This base carries a robot arm indoors, 500 a year; sizes run from the shoulder axis and the bench (z = 0), where four M8 on a 150 mm square, centred 12 mm behind the axis, and two 6 mm dowels 164 mm apart hold it. At z = 148 it takes a drive flange (107.9 mm pilot, 129 mm rim, eight M5 on 120 mm) with an 80 mm square motor hanging to z = 38; at z = 178, centred 171 mm behind, a cable tower on four M6 (88 x 44 mm) over a 48 mm passage; and 210 mm behind, a connector plate on six M4 (x ±57, z 26, 91, 156). The arm turns at z = 195 with up to 258 N m of tilt, 157 N m of it from weight. A 16 mm pin under the arm, 95 mm from the axis and down to z = 184, strikes a stop block at either end of the turn. The two blocks, 10 mm thick with 30 mm wide heels and tops at z = 193, run from 63 mm aside, 72 mm behind to 20 mm aside, 117 mm behind, each pushing 29 kN along that line.

One piece has to hold motor, tower and connectors in line, with closed room for cables. I sand cast it in A356: at 500 a year a pattern and one core cost far less than milling out a billet. It is cast on its side, and the core leaves through the openings that are needed anyway: top, back and tower passage.

- The column has 7 mm walls at its flats below the ledge, and a box behind it takes the cables.
- An 18 mm thick ledge gives the M5 screws 10 mm of thread. The bore through it centres the flange.
- The foot is 184 mm square. A relief 108 mm wide and 3 mm deep leaves two side strips to bear, so it does not rock on its middle.
- Each stop block lies in a milled slot whose closed end takes the blow. The slot is 8 mm deep, so the mean pressure is 29,000 N / (30 × 8 mm²) = 121 MPa. A356 as cast yields at about 85 MPa and would give way, so the casting must be heat treated to T6 before it is milled; it then yields at about 165 MPa. About 21 mm of metal stands behind it, along the blow. The M6 screw only keeps the block in place.

The part in CadQuery (millimetres):

```python
"""Pedestal."""

import math
import cadquery as cq

UP = (0, 0, 1)
DOWN = (0, 0, -1)
FRONT = (0, -1, 0)
PITCH = {3: 0.5, 4: 0.7, 5: 0.8, 6: 1, 10: 1.5}
TAP_DRILL = {3: 2.5, 4: 3.3, 5: 4.2, 6: 5, 10: 8.5}
CLEAR = {3: 3.4, 4: 4.5, 5: 5.5, 6: 6.6, 8: 9, 10: 11}
LEAD_IN = 0.5
STOCK, PARTING_STOCK, PRINT = 2, 4, 30  # on castings: machining stock, the same with its draft, length of core prints
DRAFT = math.tan(math.radians(1.2))


def circle(count, pcd, z, start=0):
    turns = [math.radians(start + 360 * k / count) for k in range(count)]
    return [(pcd / 2 * math.cos(t), pcd / 2 * math.sin(t), z) for t in turns]


def grid(xs, ys, zs):
    return [(x, y, z) for z in zs for y in ys for x in xs]


def either(value, middle=0):
    return (middle - value, middle + value)


J1_RANGE = 132
J1_GEAR_HEIGHT = 34
J1_GEAR_DECK = 18  # from the motor's face to the fixed face
GEAR_SEAT = 2
FOOT, FOOT_Y, FOOT_TOP, FOOT_RELIEF, RELIEF_HALF, BOLT_SQUARE = 184, 12, 16, 3, 54, 150
COLUMN_HALF, COLUMN_FACET, COLUMN_TOP, COLUMN_WALL, FLOOR_TOP = 70.5, 29.5, 191, 7, 11
BOX_HALF, BOX_BACK, BOX_TOP, BOX_DECK, BOX_FRAME = 64, 210, 178, 17, 14  # connector box behind the column
HATCH_HALF, HATCH_Z, DUCT_HALF, DECK_MARGIN = 50, (24, 157), 24, 1
ARM_Z = 195
J1_GEAR_Z = ARM_Z + GEAR_SEAT - J1_GEAR_HEIGHT
J1_MOTOR_Z = J1_GEAR_Z - J1_GEAR_DECK
LEDGE_Z, LEDGE_DEPTH, LEDGE_BORE, TOP_BORE = J1_MOTOR_Z + 3, 18, 108, 130
FLANGE_PCD = 120

# At each end of the range a striker meets a nose of soft aluminium.
NOSE_FILLET = 2
STOP_PAD = 2
STOP_PIN_D = 16
STOP_PIN_OUT = 11
STOP_RADIUS = 95
STOP_TOUCH = J1_RANGE + 1  # the joint's angle at which the striker meets a nose's pad
STOP_PLATE = 10
STOP_NOSE = 36  # its length
HEEL_HALF, HEEL_LENGTH, HEEL_CORNER, SLOT_PLAY, SLOT_MOUTH = 15, 24, 7, 0.2, 25
SLOT_Z, SLOT_FLOOR, BOSS_BACK = ARM_Z - STOP_PIN_OUT - 1, 12, 133
HEEL_END = STOP_NOSE + NOSE_FILLET + HEEL_LENGTH
J1_STOP_AT = cq.Location((0, 0, SLOT_Z), UP, 90)


def nose_place(side=1):
    """The middle of a nose's tip; the nose runs along -y from there, the way that the striker comes."""
    turn = cq.Location((0, 0, 0), UP, side * (180 - STOP_TOUCH))
    return turn * cq.Location((STOP_RADIUS, -side * (STOP_PIN_D / 2 + STOP_PAD), 0), UP, 90 - 90 * side)


J1_STOPS_AT = [J1_STOP_AT * nose_place(side) for side in (1, -1)]
TOWER_FRONT = 146
TOWER_BACK = 196
TOWER_Y = (TOWER_FRONT + TOWER_BACK) / 2
TOWER_FOOT_Y = either(33, TOWER_Y)
FOOT_HOLES = grid(either(BOLT_SQUARE / 2), either(BOLT_SQUARE / 2, FOOT_Y), [0])
FOOT_SPOTS = [(x, y, FOOT_TOP + 2) for x, y, _ in FOOT_HOLES]
FOOT_DOWELS = grid(either(82), [FOOT_Y], [0])
FLANGE_TAPS = circle(8, FLANGE_PCD, LEDGE_Z, 22.5)
FLANGE_RELIEFS = circle(8, FLANGE_PCD, COLUMN_TOP, 22.5)  # room for chuck and driver
J1_STOP_TAPS = [(at * cq.Location((0, HEEL_LENGTH / 2 - HEEL_END, 0))).toTuple()[0] for at in J1_STOPS_AT]
TOWER_TAPS = grid(either(44), (TOWER_FOOT_Y[0] + 11, TOWER_FOOT_Y[1] - 11), [BOX_TOP])
BACK_TAPS = grid(either(57), [BOX_BACK], (26, 91, 156))


def block(xs, ys, zs):
    return cq.Workplane(origin=(xs[0], ys[0], zs[0])).box(xs[1] - xs[0], ys[1] - ys[0], zs[1] - zs[0], centered=False)


def turned(points):
    """A solid of revolution about Z from (radius, z) corners."""
    return cq.Workplane("XZ").polyline(points).close().revolve(360, (0, 0, 0), (0, 1, 0))


def seat(d, mouth, floor):
    """A bore with a lead-in at its mouth."""
    return turned([(0, mouth), (d / 2 + LEAD_IN, mouth), (d / 2, mouth - LEAD_IN), (d / 2, floor), (0, floor)])


def holes(d, at, way, depth, blind_tap=False):
    """Like holes: diameter or thread size, their mouths, the way in, and the depth of the hole or thread."""
    points = [(0, 0), (d / 2, 0), (d / 2, depth)]
    if blind_tap:
        core, drilled = TAP_DRILL[d] / 2, depth + 2 * PITCH[d]
        points += [(core, depth), (core, drilled), (0, drilled + 0.6 * core)]
    else:
        points += [(0, depth)]
    tool = turned(points).val()
    return cq.Compound.makeCompound([tool.moved(cq.Location(cq.Plane(origin=p, normal=way))) for p in at])


def rounded(corners, z=0):
    """A level face from corners (x, y, radius)."""
    plan = cq.Face.makeFromWires(cq.Wire.makePolygon([cq.Vector(x, y, z) for x, y, _ in corners], close=True))
    for x, y, radius in corners:
        if radius:
            corner = min(plan.Vertices(), key=lambda v: (v.Center() - cq.Vector(x, y, z)).Length)
            plan = plan.fillet2D(radius, [corner])
    return plan


def mirrored(half):
    """Corners (x, y, radius) of the +x half, from front to back, completed by the other half."""
    return [*half, *[(-x, y, r) for x, y, r in half[::-1] if x]]


def pad(xs, ys, radius, inset, z):
    """A rectangle with round corners, drawn in by inset."""
    (x0, x1), (y0, y1), r = xs, ys, max(radius - inset, 0.5)
    return rounded([(x0 + inset, y0 + inset, r), (x1 - inset, y0 + inset, r), (x1 - inset, y1 - inset, r), (x0 + inset, y1 - inset, r)], z)


def drafted_across(half, ys, zs, radius, bevel=0, slope=DRAFT):
    """A block that is drawn along x: ys and zs hold on the parting plane, and shrink toward both sides."""
    side = [(half, half * slope + bevel)]
    if bevel:
        side = [(half - bevel, (half - bevel) * slope), *side]
    levels = [*[(-x, inset) for x, inset in side[::-1]], (0, 0), *side]
    across = cq.Location(cq.Plane.named("YZ"))
    return cq.Solid.makeLoft([pad(ys, zs, radius, inset, x).outerWire().moved(across) for x, inset in levels], True)


def column_plan(z):
    ridge = COLUMN_HALF + COLUMN_FACET * DRAFT
    return rounded(mirrored([(0, -ridge, 0), *[(x, y, 30) for x, y in ((COLUMN_FACET, -COLUMN_HALF), (COLUMN_HALF, -COLUMN_FACET), (COLUMN_HALF, COLUMN_FACET), (COLUMN_FACET, COLUMN_HALF))], (0, ridge, 0)]), z)


def column_skirt(*levels):
    """Ruled through the column's plan, drawn in by inset, for each (z, inset)."""
    plans = [cq.Face.makeFromWires(column_plan(z).outerWire().offset2D(-inset)[0]) for z, inset in levels]
    return cq.Solid.makeLoft([plan.outerWire() for plan in plans], True)


def pedestal_casting():
    """The pedestal's outside as cast. It is parted on its middle plane, with stock on the faces that are milled."""
    lean, (front, back), low = FOOT / 2 * DRAFT, either(FOOT / 2, FOOT_Y), -PARTING_STOCK - 1
    foot = rounded(mirrored([(0, front - lean / 2, 0), (FOOT / 2, front + lean / 2, 9), (FOOT / 2, back - lean / 2, 9), (0, back + lean / 2, 0)]), low)
    section = (
        cq.Workplane("XZ")
        .polyline([(-FOOT / 2, low), (FOOT / 2, low), (FOOT / 2, FOOT_TOP - 2.2), (FOOT / 2 - 1.5, FOOT_TOP - 0.7), (0, FOOT_TOP + 1.2),
                   (1.5 - FOOT / 2, FOOT_TOP - 0.7), (-FOOT / 2, FOOT_TOP - 2.2)])
        .close()
        .extrude(120, both=True)
    )
    return (
        cq.Workplane(obj=cq.Solid.extrudeLinear(foot, cq.Vector(0, 0, 30)))
        .intersect(section)
        .union(cq.Solid.extrudeLinear(column_plan(low), cq.Vector(0, 0, COLUMN_TOP - 2 * low)))
        .union(column_skirt((FOOT_TOP - 3, -5), (FOOT_TOP + 2, -1), (FOOT_TOP + 6, 0.3)))
        .union(drafted_across(BOX_HALF, (0, BOX_BACK + PARTING_STOCK), (low - 5, BOX_TOP + PARTING_STOCK), 3))
        .union(drafted_across(BOX_HALF, (10, BOSS_BACK), (BOX_TOP - 20, COLUMN_TOP + 2 * PARTING_STOCK), 3))
        .intersect(drafted_across(FOOT, (-FOOT, 2 * BOX_BACK), (-PARTING_STOCK, COLUMN_TOP + PARTING_STOCK), 3))
    )


def pedestal_core():
    """The room in column and box, with the prints that run out through its three mouths."""
    under, wall, ledge, mouth = LEDGE_Z - LEDGE_DEPTH, COLUMN_HALF - COLUMN_WALL, LEDGE_BORE / 2 - STOCK, TOP_BORE / 2 - STOCK
    inside = BOX_HALF - COLUMN_WALL
    return (
        turned([(0, FLOOR_TOP - 1.5), (wall - 5, FLOOR_TOP), (wall, FLOOR_TOP + 5), (wall, under - 8), (ledge, under), (ledge, LEDGE_Z + STOCK), (mouth, LEDGE_Z + STOCK + 0.5),
                (mouth, COLUMN_TOP + PRINT), (0, COLUMN_TOP + PRINT + 3)])
        .union(drafted_across(inside - 1, (10, 100), (FLOOR_TOP + 0.5, under - 9), 8, 4))
        .union(drafted_across(inside, (COLUMN_HALF + 2, BOX_BACK - BOX_FRAME), (FLOOR_TOP, BOX_TOP - BOX_DECK + 1), 8, 4))
        .union(drafted_across(inside - 1, (COLUMN_HALF + 4, BOSS_BACK - 10), (BOX_TOP - 50, SLOT_Z - SLOT_FLOOR + 1), 8, 4))
        .union(drafted_across(HATCH_HALF, (BOX_BACK - 30, BOX_BACK + PRINT), HATCH_Z, 5))
        .union(drafted_across(DUCT_HALF, either(DUCT_HALF, TOWER_Y), (BOX_TOP - 30, BOX_TOP + PRINT), 6))
    )


def stop_slot():
    """Round a J1 block, and open toward the pin; it leaves the nose room to spread."""
    half = HEEL_HALF + SLOT_PLAY
    plan = rounded(mirrored([(half, -HEEL_END, HEEL_CORNER), (half, SLOT_MOUTH, 0)]))
    return cq.Solid.extrudeLinear(plan, cq.Vector(0, 0, STOP_PLATE))


part = (
    pedestal_casting()
    .cut(pedestal_core())
    .intersect(block(either(FOOT), (-FOOT, BOX_BACK), (0, COLUMN_TOP)))
    .cut(block(either(RELIEF_HALF), (-FOOT, 2 * BOX_BACK), (0, FOOT_RELIEF)))
    .cut(block(either(FOOT), (BOSS_BACK + DECK_MARGIN, 2 * BOX_BACK), (BOX_TOP, COLUMN_TOP)))
)
for at in J1_STOPS_AT:
    part = part.cut(stop_slot().moved(at))

result = (
    part
    .cut(cq.Workplane(origin=(0, 0, LEDGE_Z)).circle(TOP_BORE / 2).extrude(COLUMN_TOP - LEDGE_Z))
    .cut(seat(LEDGE_BORE, LEDGE_Z, LEDGE_Z - LEDGE_DEPTH - 2))
    .cut(holes(CLEAR[8], FOOT_HOLES, UP, FOOT_TOP + 1))
    .cut(holes(18, FOOT_SPOTS, DOWN, 5))
    .cut(holes(6, FOOT_DOWELS, UP, FOOT_TOP + 1))
    .cut(holes(18, FLANGE_RELIEFS, DOWN, 22))
    .cut(holes(5, FLANGE_TAPS, DOWN, 10, blind_tap=True))
    .cut(holes(6, J1_STOP_TAPS, DOWN, SLOT_FLOOR))
    .cut(holes(6, TOWER_TAPS, DOWN, BOX_TOP - HATCH_Z[1] + 1))
    .cut(holes(4, BACK_TAPS, FRONT, 9, blind_tap=True))
)
```
